- Covers the front of a toy robot's head, between its face and its clear roof.
- Datum: the table under the middle of the wheel axle; x left, y aft, z up.
- The roof ends at y -19.5: 68.6 wide, top at z 78.4, foot at z 51.5. Its tongue, 34 wide and 1.6 thick, reaches on to y -22.8 and should lie let in.
- Gearbox pegs, 2.6 across, stand at x ±22.5, y -22.9, from z 70.5 to 74.6. The arch goes on from above and must pull off again.
- A sector gear swings by the right-hand peg, at x -18 to -20.4.
- The face's shaft leaves to the right at y -28.5, z 70.9, with a guard round it.
- On the left, an ear cap with two 2.6 mm pegs, 10 apart, centred on y -35.3, z 62, sits on a face at x 35. Its front end has a notch 3.2 wide, from y -47.6 forward. Inboard of the ear, the face's stand reaches out to x 30.9.
- Handling loads only. 60,000 a year.

The arch has to pass over moving parts and still come off by hand, so it is a light ABS shell held by two pegs. The wall is about 1.8 mm. Its outline grows from the roof's section and narrows toward the face, with generous shoulders.

Each gearbox peg enters a 5 mm boss with a hexagonal hole. The boss is slit, so its two jaws spring on the peg and survive repeated removal. The right boss is cut away where the sector swings. A large opening in the right wall, up to z 73.5, lets the shaft and its guard pass as the arch comes down. It runs out through the rear edge. Stopped at y -21.3, just behind the guard, it would leave a strip of wall there, 1.75 × 1.8 mm and hanging free for 22 mm, which is too weak to handle: 0.95 mm³ at 40 MPa bears only 1.7 N at its tip.

In the top edge a recess takes the roof's tongue with 0.1 mm at each side. A wider, shallow step round it frames the joint.

The left wall thickens into an oblong ear, 29.4 × 18 mm, flat at x 35, with two press holes and a small tab that sets the cap the right way round. The mould opens upward from the foot; side cores form the ear's holes and tab.

The part in CadQuery (millimetres):

```python
"""Front arch."""

from math import cos, radians, sin, tan
import cadquery as cq

SIDES = (1, -1)  # left, right
DRAFT, BOSS_DRAFT = 0.6, 1.2
WALL = 1.6
TIGHT, SNUG = 0.09, 0.065  # press fits, on the diameter; the second in thin bosses
PEG_D = 2.6
BOSS_D = 4.8
FACE_PINION, FACE_GEAR = (0.8, 14), (0.8, 28)


def pitch_r(gear):
    return gear[0] * gear[1] / 2


def polar(r, angle, centre=(0, 0)):
    return centre[0] + r * cos(radians(angle)), centre[1] + r * sin(radians(angle))


def lean(height):
    """How far a drafted wall leans in over that height."""
    return height * tan(radians(DRAFT))


CASE_X = 21.6
CASE_WALL = 1.8
CASE_TOP = 70.5
CASE_MID = CASE_X + CASE_WALL / 2
ARCH_PEG_Y = -22.9
CASE_PEG_Z = 74.6
DRUM = (-43.3, 63)
FACE_SHAFT = polar(pitch_r(FACE_PINION) + pitch_r(FACE_GEAR), 28, DRUM)
SECTOR_X = -18
SECTOR_W = 2.4
STAND_X = 30.9
HEAD_FOOT, ROOF_Z, HEAD_Y = 51.5, 78.4, 19.5
ROOF_UNDER = ROOF_Z - WALL
FRONT_ARCH = [(-19, 34.8, 79.5, 15.5), (-26, 34.5, 79.4, 15.3), (-32, 33.6, 79.2, 14.4), (-36, 31.4, 78.5, 12.2)]
TONGUE_X, TONGUE_Y, STEP = 17, (-22.8, 25.5), 2.4
EAR, EAR_L, EAR_H, EAR_X, EAR_PEG = (-35.3, 62), 29.4, 18, 35, 5


def block(x, y, z, r=0, draft=DRAFT):
    """A rib, lug or pocket between two x, y and z. The first z is its root and the second its tip."""
    root, tip = z
    outline = cq.Sketch().rect(abs(x[1] - x[0]), abs(y[1] - y[0]))
    if r:
        outline = outline.vertices().fillet(r).reset()
    plane = cq.Plane((sum(x) / 2, sum(y) / 2, root), (1, 0, 0), (0, 0, tip - root))
    return cq.Workplane(plane).placeSketch(outline).extrude(abs(tip - root), taper=draft)


def peg(root, to, d, draft=DRAFT):
    """A round boss, peg or pocket of diameter d at its root, to the height `to`."""
    length = to - root[2]
    tip = d / 2 - abs(length) * tan(radians(draft))
    return cq.Solid.makeCone(d / 2, tip, abs(length), cq.Vector(*root), cq.Vector(0, 0, length))


def about(middle, half):
    return middle - half, middle + half


def socket(plane, mouth, depth, d=PEG_D, crush=TIGHT):
    """A hexagon hole for a press fit. Its flats crush on a round peg, so the boss does not crack."""
    return cq.Workplane(plane, origin=mouth).polygon(6, (d - crush) / cos(radians(30))).extrude(depth)


def head_section(y, half, top, r, foot):
    slim = half - lean(top - foot)
    corners = [(-half, foot), (half, foot), (slim, top), (-slim, top)]
    section = cq.Wire.makePolygon([cq.Vector(x, y, z) for x, z in corners], close=True)
    return section.fillet2D(r, [v for v in section.Vertices() if v.Center().z > (foot + top) / 2])


def head_body(rows, foot, inset=0):
    return cq.Solid.makeLoft([head_section(y, half - inset, top - inset, r - inset, foot - inset) for y, half, top, r in rows])


def head_socket(part, x, y, root):
    """A slit socket, whose jaws spring on a peg of the gearbox."""
    return (
        part.union(cq.Workplane(obj=peg((x, y, root), CASE_TOP, BOSS_D + 0.2, BOSS_DRAFT)))
        .cut(socket("XY", (x, y, CASE_TOP), CASE_PEG_Z + 0.2 - CASE_TOP, crush=SNUG))
        .cut(cq.Workplane(obj=peg((x, y, CASE_TOP), CASE_TOP + 1.3, PEG_D + 0.8, draft=20)))
        .cut(block(about(x, 3), about(y, 0.6), (CASE_TOP, CASE_PEG_Z + 0.2)))
    )


front = FRONT_ARCH[-1][0] + 0.5

# the left ear
ear_end, ear_r = EAR_L / 2, EAR_H / 2
ear = (
    cq.Workplane("YZ", origin=(STAND_X, *EAR))
    .moveTo(0, HEAD_FOOT - EAR[1])  # runs down to the foot
    .lineTo(ear_end, HEAD_FOOT - EAR[1])
    .lineTo(ear_end, 0)
    .tangentArcPoint((ear_end - ear_r, ear_r), relative=False)
    .lineTo(ear_r - ear_end, ear_r)
    .threePointArc((-ear_end, 0), (ear_r - ear_end, -ear_r))
    .lineTo(0, -ear_r)
    .close()
    .extrude(EAR_X - STAND_X)
    .intersect(block((STAND_X + 0.3, EAR_X + 0.02), (EAR[0] - EAR_L, EAR[0] + EAR_L / 2 - 0.02), (HEAD_FOOT, ROOF_Z)))
)

hollow = head_body([(y + (y > -20) - (y < -35) / 10, *rest) for y, *rest in FRONT_ARCH], HEAD_FOOT, 1.8)

arch = (
    cq.Workplane(obj=head_body(FRONT_ARCH, HEAD_FOOT))
    .intersect(block(about(0, 40), (front - 0.25, -HEAD_Y - 0.05), (HEAD_FOOT, 82)))
    .union(ear)
    .cut(cq.Workplane(obj=hollow))
    .cut(block((-40, -26.5), (-40, -19), (HEAD_FOOT - 1, FACE_SHAFT[1] + 2.6)))  # the face shaft and the guard pass here; runs out aft, so that no weak strip is left
    .cut(block(about(0, TONGUE_X + 0.15), (TONGUE_Y[0] - 0.15, 0), (82, ROOF_UNDER), r=2.1))
    .cut(block(about(0, TONGUE_X + STEP), (TONGUE_Y[0] - STEP, 0), (82, ROOF_Z + 0.3), r=3.5))
)
for s in SIDES:
    arch = head_socket(arch, s * CASE_MID, ARCH_PEG_Y, ROOF_Z - 0.6)
    arch = arch.cut(socket("YZ", (EAR_X + 1, EAR[0] + s * EAR_PEG, EAR[1]), STAND_X - EAR_X - 1))
arch = arch.cut(block((SECTOR_X - SECTOR_W - 0.3, SECTOR_X), about(ARCH_PEG_Y, 3), (CASE_TOP, CASE_PEG_Z)))  # clears the sector
arch = arch.union(block((EAR_X - 1, EAR_X + 2.3), (EAR[0] - EAR_L / 2 + 0.3, EAR[0] - EAR_L / 2 + 1.6), about(EAR[1], 1.45), draft=0))  # tab in the cap's notch

result = arch
```
